One removable part at the robot's front must hold the charging contacts and a loudspeaker, and keep the battery from sliding out. Heights are from the floor; depths run inward from the front flats of two posts.

- Posts: M4 threads at x = ±62, heights 70 and 150, screwed from the front.
- Contact holder, on the front: M4 at x = ±30, height 110. Its studs and nuts need a 40 x 24 opening.
- Loudspeaker, on the front: M4 at x = ±30, height 152.
- Battery: 4.3 kg, front face at depth 41. A foam pad 64 wide, 32 high and 12 thick, centred at height 64, is to be squeezed by 3.5 against it. The battery's handle reaches out to depth 19, with its underside at height 86.
- Battery tray: a channel 90 wide inside, floor at 36, sides up to 54. It runs 14 mm out past the posts.

Hold the battery against 210 N, a 5 g bump. Dry indoor air; 200 a year.

The battery stop sits deep in the tray and everything else in front of the posts, so the section is a flat front, a foot that runs inward and a lip that turns up. Laser-cut 3 mm S235 with two bends gives all three in one piece, zinc plated.

The lip's inner face is at depth 32.5, which leaves the pad 8.5 of its 12 mm. The lip ends at height 80, 6 mm below the handle. The foot is 80 mm wide and passes between the tray's sides with 5 mm each side. The front widens to 140 mm only from height 56, just above those sides, to reach the posts.

With 210 N at the pad's middle, the foot sees 210 x 20.5 = 4.3 N m. On 80 x 3² / 6 = 120 mm³ that is 36 MPa, far below yield.

A 42 x 26 mm opening clears the contact studs. Holder and speaker screw into clinch nuts, since the bracket's back can't be reached once it is in place.

The model, in OpenSCAD:

```openscad
// Dock bracket. A gate across the battery's way out; its origin lies on the floor under its outer face.

$fn = 96;
eps = 0.01;

SIDES = [1, -1];  // left, right
CLEAR_M4 = 4.5;  // clearance hole, ISO 273
CLINCH_HOLE_M4 = 5.4;
SPEAKER_Z = 152;
DOCK_Z = 110;
PANEL = [140, 44, 2];
POST_D = 17;
// posts: x to either side, y of the front and rear pairs, heights of the M4 threads; the bracket is screwed to the front pair
GATE_X = 62;
GATE_YS = [-214.5, 224];
GATE_ZS = [70, 150];
BATTERY = [86, 220, 132];
BATTERY_Y = -72;
PAD_T = 12;
PAD_SQUEEZE = 3.5;
END_PAD_H = 32;
END_PAD_Z = 64;
RACK_T = 3;
// dock bracket: heights of its foot, its wings and its top
DOCK_W = 80;
DOCK_ZS = [42, 56, 170];
DOCK_PITCH = 60;
DOCK_CUT = [42, 26, 4];
DOCK_Y = GATE_YS[0] - POST_D / 2 - RACK_T;
DOCK_FOOT = BATTERY_Y - BATTERY[1] / 2 - PAD_T + PAD_SQUEEZE - DOCK_Y;  // its lip is the battery's front stop

t = RACK_T;
foot = DOCK_ZS[0];
wings = DOCK_ZS[1];
top = DOCK_ZS[2];
lip = END_PAD_Z + END_PAD_H / 2;
CORNER_R = 4;

module rounded_rectangle(w, h, r) {
    offset(r = r) square([w - 2 * r, h - 2 * r], center = true);
}

// A trough with bottom corners of radius r about the centres of the bends, open towards the top.
module trough(r, height) {
    hull() {
        for (y = [2 * t - DOCK_FOOT, -2 * t])
            translate([y, foot + 2 * t]) circle(r);
        translate([2 * t - DOCK_FOOT - r, foot + 2 * t])
            square([DOCK_FOOT - 4 * t + 2 * r, height]);
    }
}

// The section of sheet bent at right angles, with an inside radius of one thickness.
module folded() {
    difference() {
        trough(2 * t, lip - foot);
        trough(t, lip - foot + 1);
        // the back ends just inside the panel
        translate([-2 * t, wings + eps]) square([3 * t, lip]);
    }
}

module foot_and_lip() {
    intersection() {
        rotate([90, 0, 90])
            linear_extrude(DOCK_W + 2, center = true) folded();
        // width of the foot, with the lip's top corners rounded
        translate([0, 1, 0]) rotate([90, 0, 0])
            linear_extrude(DOCK_FOOT + 2)
                translate([0, (foot - 10 + lip) / 2])
                    rounded_rectangle(DOCK_W, lip - foot + 10, CORNER_R);
    }
}

module panel() {
    rotate([90, 0, 0]) linear_extrude(t) difference() {
        translate([0, (wings + top) / 2])
            rounded_rectangle(PANEL[0], top - wings, CORNER_R);
        translate([0, DOCK_Z])
            rounded_rectangle(DOCK_CUT[0], DOCK_CUT[1], DOCK_CUT[2]);
        for (s = SIDES) {
            for (z = GATE_ZS)
                translate([s * GATE_X, z]) circle(d = CLEAR_M4);
            for (z = [DOCK_Z, SPEAKER_Z])
                translate([s * DOCK_PITCH / 2, z]) circle(d = CLINCH_HOLE_M4);
        }
    }
}

union() {
    foot_and_lip();
    panel();
}
```
